A wooden fan blade is screwed up against a motor cover. This part lies under the wood and spreads the screws' force. Datum: the fan's axis and the root's flat underside, z down; angles from the blade's centreline.

- Three M5 screws at 52 mm radius, at -40°, 10° and 40°, each with 1,000 N and an 18 mm disc spring under its head.
- Root: spruce, pressed across the grain, which creeps above about 2 MPa. It spans ±60° from 28 to 90 mm radius, with 6 mm holes.
- Fixed parts: a light holder within 40 mm radius, and a pan 11 mm down out to 66 mm radius, rising beyond. Springs and heads need 4.4 mm of that depth.
- A push of 50 N at the blade's tip, 644 mm from the axis, must not bend it for good.
- Turns at 220 rpm, indoors.
- 150,000 a year.

Under the disc springs alone the wood would see 1,000 N on about 224 mm², or 4.5 MPa, and would creep. One curved plate under all three screws has about 1,900 mm², which brings the pressure down to 1.6 MPa.

It is an arc slot in outline, 22 mm wide, centred on the screws' 52 mm radius. That leaves 2 mm round each spring. It reaches from 41 to 63 mm radius, clear of the light holder and within the pan's deep part. The ends are round and stay about 6 mm inside the root's seams.

Two-millimetre DC01 steel, zinc-plated, is blanked and pierced in one stroke, which suits 150,000 a year. The holes are 5.5 mm.

Its weak point is a push on the blade's tip. I estimate that the plate yields from about 66 N, only 1.3 times the 50 N asked. That needs a test, and thicker sheet if it fails.

The part in FreeCAD (millimetres):

```python
"""Blade plate."""

from math import cos, radians, sin

import FreeCAD as App
import Part
from FreeCAD import Vector

BLADE_BOLT_R = 52
BLADE_BOLTS = (-40, 10, 40)
BLADE_PLATE_W, BLADE_PLATE_T = 22, 2
CLEAR = {3: 3.4, 4: 4.5, 5: 5.5}


def polar(r, angle):
    return Vector(r * cos(radians(angle)), r * sin(radians(angle)), 0)


ROOT_BOLTS = [polar(BLADE_BOLT_R, a) for a in BLADE_BOLTS]


def blade_plate_outline():
    r_end = BLADE_PLATE_W / 2
    r_in = BLADE_BOLT_R - r_end
    r_out = BLADE_BOLT_R + r_end
    start, end = BLADE_BOLTS[0], BLADE_BOLTS[-1]
    middle = (start + end) / 2
    end_tip = ROOT_BOLTS[-1] + polar(r_end, end + 90)
    start_tip = ROOT_BOLTS[0] + polar(r_end, start - 90)
    arcs = [
        Part.Arc(polar(r_in, start), polar(r_in, middle), polar(r_in, end)),
        Part.Arc(polar(r_in, end), end_tip, polar(r_out, end)),
        Part.Arc(polar(r_out, end), polar(r_out, middle), polar(r_out, start)),
        Part.Arc(polar(r_out, start), start_tip, polar(r_in, start)),
    ]
    return Part.Wire([arc.toShape() for arc in arcs])


plate = Part.Face(blade_plate_outline()).extrude(Vector(0, 0, BLADE_PLATE_T))

holes = [
    Part.makeCylinder(CLEAR[5] / 2, BLADE_PLATE_T + 2, p - Vector(0, 0, 1))
    for p in ROOT_BOLTS
]
result = plate.cut(holes)
Part.show(result)
```
